This part fills the corner between the end panel and the side of an outdoor robot, and backs the end of its bumper. Sizes in mm: x from the robot's middle, z from the ground, depth outward from the steel end wall.

- The end panel reaches x = 213. Its face stands at depth 47 from z = 221 to 404, then slopes back to the wall near 452 above and 180 below.
- Two M4 screws at x = 206, z = 247 and 338 clamp part and panel onto standoffs.
- A straight bumper rail, 30 high, bears at depth 50 at x = 280, z = 338. A 2.9 tapping screw holds it there, and knocks bring 500 N.
- A light strip 11 wide sits at x = 217, from z = 356 up over the bend. Its lead enters at x = 218, z = 383.
- The hull's side is at x = 295; tyres run from 306.
- Rain, sun, -19 to 55 °C. 80 a year.

Slopes meet here in three directions, which sheet metal could follow only with welded seams. At 80 a year a mould wouldn't pay, so the cap is sintered from PA12 powder, smoothed and painted, with walls of 3 mm.

It starts at x = 198 and laps 15 mm over the panel, so the two M4 screws hold both and the joint sheds water. From x = 232 the face sweeps back 17 mm towards the side.

The bumper rail stays straight, so a solid boss of 26 x 24 mm stands out of the swept face to meet it. The boss runs right back to the steel wall. A knock of 500 N therefore presses it with about 1 MPa and doesn't bend the thin shell. A pilot hole of 2.3 mm, 14 mm deep, takes the tapping screw. A 7 mm hole behind the light strip passes its lead.

The part in OpenSCAD (millimetres):

```openscad
// Right corner cap, drawn at the robot's rear: the steel end wall is at y = -625, and depth runs from it toward -y.

$fn = 96;
eps = 0.01;

CLEAR_4 = 4.5;

HULL_X = 295;
HULL_Y = 625;
HULL_TOP = 452;
HULL_CHIN = 180;
NOSE_Y = 675;
NOSE_TOP = 405;
NOSE_LOW = 220;
NOSE = [[-HULL_Y - 5, HULL_TOP], [-NOSE_Y, NOSE_TOP], [-NOSE_Y, NOSE_LOW], [-HULL_Y - 5, HULL_CHIN]];
CAP_IN = 198;
CAP_FOLD = 232;
CAP_SWEEP = 17;
CAP_T = 3;
BUMPER_Z = 338;
BUMPER_STOP_X = 280;  // the rail's ends bear on bosses of the caps, and are screwed to them
BUMPER_BOSS = 24;
COVER_SCREW_X = 206;
COVER_SCREW_Z = 247;
COVER_SCREWS = [[COVER_SCREW_X, COVER_SCREW_Z], [COVER_SCREW_X, BUMPER_Z]];
STRIP_X = 217;
EYE_Z = 383;

// The line that runs t to the left of a line of corners.
function beside(line, t) =
    let (
        last = len(line) - 1,
        left = [for (i = [0 : last - 1]) let (d = line[i + 1] - line[i]) [-d.y, d.x] / norm(d)]
    )
    [for (i = [0 : last])
        let (a = left[max(i - 1, 0)], b = left[min(i, last - 1)])
        line[i] + t * (a + b) / (1 + a * b)];

PANEL_LINE = beside(NOSE, CAP_T);

// The cap's line in x, y; its open ends run on by extra.
function plan(extra = 0) = [
    [CAP_IN - extra, -NOSE_Y],
    [CAP_FOLD, -NOSE_Y],
    [HULL_X, CAP_SWEEP - NOSE_Y],
    [HULL_X, -HULL_Y + extra]
];

// The space within a side line (y, z) and a plan line (x, y), closed at x = inner and y = back.
module body(side_line, plan_line, inner, back) {
    intersection() {
        rotate([90, 0, 90])
            linear_extrude(HULL_X)
                polygon(concat([[back, side_line[0].y]], side_line, [[back, side_line[3].y]]));
        linear_extrude(HULL_TOP)
            polygon(concat(plan_line, [[inner, back]]));
    }
}

module room() {
    body(PANEL_LINE, beside(plan(eps), CAP_T), CAP_IN - eps, -HULL_Y + eps);
}

module bumper_boss() {
    translate([BUMPER_STOP_X, -HULL_Y, BUMPER_Z])
        rotate([90, 0, 0])
            linear_extrude(NOSE_Y - HULL_Y)
                offset(r = 3) offset(delta = -3)
                    square([BUMPER_BOSS + 2, BUMPER_BOSS], center = true);
}

// A hole at x, z that goes in from the nose's face.
module hole(point, d, depth) {
    translate([point.x, -NOSE_Y - eps, point.y])
        rotate([-90, 0, 0])
            cylinder(d = d, h = depth + eps);
}

difference() {
    union() {
        difference() {
            body(NOSE, plan(), CAP_IN, -HULL_Y);
            room();
        }
        bumper_boss();
    }
    hole([BUMPER_STOP_X, BUMPER_Z], 2.3, 14);
    for (point = COVER_SCREWS)
        hole(point, CLEAR_4, CAP_T + eps);
    hole([STRIP_X + 1, EYE_Z], 7, CAP_T + eps);  // the strip's lead
}
```
